The left side shell of a patrol robot comes off for service. At its rear corner something must link it to the frame.

Datum: a screw's axis where it leaves the top of a frame tube; x outward, y back, z up.

- The M6 screw comes from inside the tube and stands 10.8 mm out of it. The tube is 25 wide and ends at x = 12.
- The shell is 3 mm ABS, curved both ways, and starts at x = −12.5. At x = −12 its inner face lies at about y = 55 on the tube's level and y = 43 at z = 24. At x = 12 these are about 51 and 39.
- A tyre turns 30 ahead of the screw.
- Load: a third of a 2 kg shell, jolted at 5 g.
- The screw is undone many times; spray reaches it.
- 150 a year.

The load is only about 33 N. The hard part is the end face, which must follow a shell that curves both ways. Milling it would take a shaped cut for a small block, and a mould can't pay at 150 a year. Sintered PA12 gets the face for nothing and stands spray.

The block is a plain bar, 24 wide and 24 high. It starts 12 ahead of the screw, well clear of the tyre, and runs back to the shell. There it leaves 0.1 mm for adhesive over a face of about 24 × 27 mm, far more than 33 N needs.

Threads in nylon would wear with repeated service, so a hole of 8 mm, 14 deep, takes a brass M6 insert melted in from below. 8 mm of nylon remain on each side of it.

The model, in CadQuery:

```python
"""Left rear block, in the robot's coordinates: the brief's datum lies at x = 244, y = 345, z = 240, and the axes point the same ways."""

import math
import cadquery as cq

WALL = 3  # of the formed and rolled shells
BOND = 0.1  # adhesive between bonded pieces
INSERTS = {3: (4, 4, 4.6), 4: (5.6, 8, 6.3), 5: (6.4, 6, 7.1), 6: (8, 12, 8.7)}  # heat-set inserts: the hole that each is melted into, its length, and its size over the knurl
SKIRT_Z = 120
SEAM_X = 230
BONNET_Y, BONNET_RISE = -481, 102  # the middle of the sheet at the front skirt, and its heading there
BONNET_BENDS = [(28, 153, 69), (4, 265, 13), (4, 1060, 33), (4, 165, 27), (56, 150, 41)]  # a flat, then a radius and its angle
BONNET_END = 94  # the last flat, down to the rear skirt
FLANK_W, FLANK_FOOT, FLANK_MID = 124, 80, -40  # width; height and y of the point that its sections shrink toward
FLANK_FULL = {"front": (1.4, 9.4), "rear": (2.5, 10), "top front": (1.8, 1.95), "top rear": (2.1, 3.4)}
FLANK_DRAFT = 0.018
BLOCK_W = 24
BLOCK_H = 24
FLANK_BOLT_X = (244, 300, 244)
TUBE = 25
RAIL_Z = 215
STATIONS = (-445, -30, 345)
FRAME_TOP = RAIL_Z + TUBE


def sin(degrees):
    return math.sin(math.radians(degrees))


def cos(degrees):
    return math.cos(math.radians(degrees))


BONNET_RUNS = [run for flat, r, angle in BONNET_BENDS for run in ((flat, 0), (r * math.radians(angle), angle))] + [(BONNET_END, 0)]
BONNET_L = sum(length for length, _ in BONNET_RUNS)


def bonnet_at(s, out=0.0):
    """y, z and heading at the distance s along the middle of the bonnet's sheet, and out from it."""
    y, z, heading = BONNET_Y, SKIRT_Z, BONNET_RISE
    for k, (length, angle) in enumerate(BONNET_RUNS):
        step = s if k == len(BONNET_RUNS) - 1 else min(s, length)
        turn = angle * step / length
        chord = 2 * length / math.radians(angle) * sin(turn / 2) if angle else step
        y, z, heading, s = y + chord * cos(heading - turn / 2), z + chord * sin(heading - turn / 2), heading - turn, s - step
    return y - out * sin(heading), z + out * cos(heading), heading


def flank_section(t):
    """The bonnet's curve, shrunk as the flank closes in from the seam (t = 0) toward its widest point (t = 1)."""
    across = 1 - (1 - t) ** 3.2
    front, rear, top_front, top_rear = ((1 - across**n) ** (1 / k) * (1 - FLANK_DRAFT * across) for n, k in FLANK_FULL.values())
    past = SKIRT_Z - FLANK_FOOT
    runs = [-past + (BONNET_L + 2 * past) * k / 40 for k in range(41)]
    seam = [bonnet_at(s, WALL / 2)[:2] for s in runs]
    y0, y1 = seam[0][0], seam[-1][0]
    ya, yb = FLANK_MID + (y0 - FLANK_MID) * front, FLANK_MID + (y1 - FLANK_MID) * rear
    along = [(y - y0) / (y1 - y0) for y, _ in seam]
    points = [cq.Vector(SEAM_X + FLANK_W * across, ya + u * (yb - ya), FLANK_FOOT + (z - FLANK_FOOT) * (top_front + u * (top_rear - top_front))) for u, (_, z) in zip(along, seam)]
    return cq.Wire.assembleEdges([cq.Edge.makeSpline(points, parameters=runs)])


def flank_face():
    loft = cq.Solid.makeLoft([flank_section(0.92 * k / 13) for k in range(14)])
    return cq.Workplane(obj=loft).faces("%BSPLINE").val()


def flank_layer(out, thick):
    """A layer of the flank's shape, moved out sideways."""
    face = flank_face()
    inward = -1 if face.normalAt().x > 0 else 1
    return face.thicken(inward * thick).moved(cq.Location((out, 0, 0)))


station = 2

foot = (FLANK_BOLT_X[station], STATIONS[station], FRAME_TOP)
blank = (
    cq.Workplane("XY", origin=foot)
    .center(0, -BLOCK_W / 2)
    .box(BLOCK_W, BLOCK_W / 2 + 70, BLOCK_H, centered=(True, False, False))
)
flank = flank_layer(0, WALL).moved(cq.Location((0, -BOND, 0)))
insert_hole = cq.Workplane("XY", origin=foot).circle(INSERTS[6][0] / 2).extrude(INSERTS[6][1] + 2)

result = blank.cut(cq.Workplane(obj=flank)).solids("<Y").cut(insert_hole)
```
